A boat's steering cylinder moves straight sideways, while the pin on the engine's tiller swings on an arc. We need the piece between them: it turns on the pin and slides in a slot of the cylinder's link.

The link is 10 mm stainless plate. Its slot is 32.1 mm wide in the direction of the pull and 58.6 mm long across it, with 5 mm corner radii, and the pin travels 30.4 mm along it. The upright pin is 19.95 mm in diameter. Between its head, 27 mm across flats, and the tiller's underside there is 17 mm, of which a separate washer above the link takes 2.5 mm.

At full lock the pull reaches 5.1 kN. The piece must also keep the link from dropping or tipping on the pin. Movement is slow, with grease, in salt spray. Twenty are needed a year.

The pull crosses two sliding contacts, so I want a metal that runs on stainless steel without seizing and stands salt water: phosphor bronze.

The body is 32 x 26 mm. Its width leaves 0.1 mm of play in the slot, so the steering has little slack. Its length leaves room in the slot beyond the pin's 30.4 mm of travel: (58.6 - 30.4 - 26) / 2 = 1.1 mm at each end. Between the 5 mm corner radii, 16 mm of flat bears on the link: 5,100 N / (16 x 10 mm) = 32 MPa, acceptable for slow, greased movement.

A 28 mm body would bear at 28 MPa, but with only 0.1 mm at each end. The parts that place cylinder and tiller can together be out by several tenths of a millimetre, and that block would then strike the slot's end, straight ahead or at full lock, and could jam the steering.

The body stands 10.3 mm high in the 10 mm link, so the washer above never pinches the link. Below it, a flange of 48 x 40 x 4 mm laps the slot by 8 mm on each side and carries the link. In all the piece is 14.3 mm high and leaves 0.2 mm on the pin.

It is milled from bar. Profile and 20 mm reamed bore come from one set-up, which keeps them square; then the block is turned over and faced.

CAD program (FreeCAD, mm):

```python
"""Slide block. The top of its flange lies at z = 0."""

import FreeCAD as App
import Part
from FreeCAD import Vector

LINK_T = 10
LINK_PIN = 20
BLOCK = (32, 26, LINK_T + 0.3)  # its length leaves 1.1 mm at each end of the slot
BLOCK_R = 5
BLOCK_FLANGE = (48, 40, 4)


def rounded_box(w, h, t, r, z):
    """A box centred on the z axis, from z up, with its upright edges rounded."""
    box = Part.makeBox(w, h, t, Vector(-w / 2, -h / 2, z))
    upright = [e for e in box.Edges if abs(e.CenterOfMass.z - (z + t / 2)) < 1e-6]
    return box.makeFillet(r, upright)


block = rounded_box(*BLOCK, BLOCK_R, 0)
flange = rounded_box(*BLOCK_FLANGE, BLOCK_R, -BLOCK_FLANGE[2])
hole = Part.makeCylinder(
    LINK_PIN / 2, BLOCK[2] + BLOCK_FLANGE[2] + 2, Vector(0, 0, -BLOCK_FLANGE[2] - 1)
)

result = block.fuse(flange).removeSplitter().cut(hole)
Part.show(result)
```
